To true its grinding wheel, a tool grinder needs a stand on its table that holds a diamond pen, 10 mm in diameter and 78 mm long, either upright or level across the table. The stand sits on the flat table top over a 12 mm T-slot that runs along the table's middle, 65 mm from each edge; the level pen's axis lies 104 mm above the table, and the upright pen crosses it 23 mm behind the slot's centre line, with its diamond up to 162 mm high. The wheel may push on the diamond with 50 N from any side, the work is dry and dusty, the stand must come off the table easily, and 300 are made a year.

Foot, upright and pen boss make one iron casting, which at 300 a year needs only a pattern. The upright is an angle in section, a 10 mm back wall and a side wall of about 8 mm, so it is stiff both along and across the table. The space between them opens to the front: the pattern draws without a core, and a spanner reaches the nut.

One M10 T-bolt through the 15 mm foot holds the stand. At worst the wheel tips it with 50 N x 162 mm = 8.1 N m. The nearest edge of the sole is about 21 mm from the bolt, so 390 N of clamping keeps it from tipping. Twisting needs more: the level pen's diamond can stand 89 mm behind the bolt, where a push along the table gives 50 N x 89 mm = 4.5 N m. Friction of 0.15 at a mean radius of about 15 mm holds that with 2 kN. An M10 nut tightened to 20 N m gives about 10 kN.

Both 10 mm bores cross in a boss of 28 mm diameter. One M6 screw points at the crossing, so it clamps the pen in either position. Only the sole, the nut's seat and the holes are machined; the rest is painted.

CAD program (CadQuery, mm):

```python
"""Dresser stand."""

import cadquery as cq

CLEAR = {4: 4.5, 5: 5.5, 6: 6.6, 8: 9, 10: 11, 14: 15.5}
STOCK, LOW_DRAFT, CAST_FILLET = 3, 1.1, 3  # sand castings
DRESSER_SOLE = ((-29.5, 21.5), (-39, 45))
DRESSER_FOOT = 15
DRESSER_SEAT_D = 21
DRESSER_BOSS, DRESSER_BOSS_R, PEN_D, PEN_Y = (-10.5, 104), 14, 10, 23


def dresser_stand_casting():  # parted at its back
    (x, z), r, ((left, right), (front, back)) = DRESSER_BOSS, DRESSER_BOSS_R, DRESSER_SOLE
    sole, foot = -STOCK - 1, DRESSER_FOOT + 1

    outline = (
        cq.Sketch()
        .polygon([(left, sole), (right, sole), (right, foot + 3), (x + r, z), (x - r, z), (left, foot), (left, sole)])
        .vertices("(<X or >X) exc <Y")
        .fillet(5)
    )
    body = cq.Workplane("XZ", origin=(0, back, 0)).placeSketch(outline).extrude(back - front, taper=LOW_DRAFT)

    side = (
        cq.Workplane("YZ", origin=(left, 0, 0))
        .polyline([(front, sole), (back, sole), (back, z), (14, z), (front, foot + 1)])
        .close()
        .extrude(right - left)
        .edges("|X").edges("<Y").edges(">Z")
        .fillet(3)
    )

    # The hollow narrows from the front towards the back wall
    hollow_outline = (
        cq.Sketch()
        .polygon([
            (left + 8, foot), (right + 10, foot), (right + 10, z + 10), (x - r + 8, z + 10), (left + 8, foot),
        ])
        .vertices()
        .fillet(5)
    )
    hollow = (
        cq.Workplane("XZ", origin=(0, -front, 0))
        .placeSketch(hollow_outline)
        .extrude(back - 10 - front, taper=LOW_DRAFT)
        .faces("<Y").edges()
        .fillet(CAST_FILLET)
        .mirror("XZ")
    )

    boss = (
        cq.Workplane("XY", origin=(x, back, z))
        .polyline([(0, 0), (0, 11 - back), (r, 11 - back), (r + 0.7, 0)])
        .close()
        .revolve(360, (0, 0, 0), (0, 1, 0))
        .faces("<Y").edges()
        .fillet(1.5)
    )

    # The blend starts where the boss meets the back wall and runs on along the rib
    return (
        body.intersect(side)
        .cut(hollow)
        .union(boss)
        .edges()
        .filter(lambda e: e.geomType() == "CIRCLE" and e.radius() > r and abs(e.Center().y - (back - 10)) < 0.01)
        .fillet(2)
    )


(x, z), r, back = DRESSER_BOSS, DRESSER_BOSS_R, DRESSER_SOLE[1][1]
below = cq.Workplane("XY").rect(200, 200).extrude(-20)

stand = (
    dresser_stand_casting()
    .cut(below)
    .cut(cq.Workplane("XZ", origin=(x, back, z)).circle(PEN_D / 2).extrude(back))
    .cut(cq.Workplane("XY", origin=(x, PEN_Y, z + r + 1)).circle(PEN_D / 2).extrude(-(2 * r + 12)))
    .cut(cq.Workplane("YZ", origin=(x, PEN_Y, z)).circle(6 / 2).extrude(-(r + 1)))
    .cut(cq.Workplane("XY").circle(CLEAR[10] / 2).extrude(DRESSER_FOOT))
    .cut(cq.Workplane("XY", origin=(0, 0, DRESSER_FOOT)).circle(DRESSER_SEAT_D / 2).extrude(STOCK))
)

result = stand
```
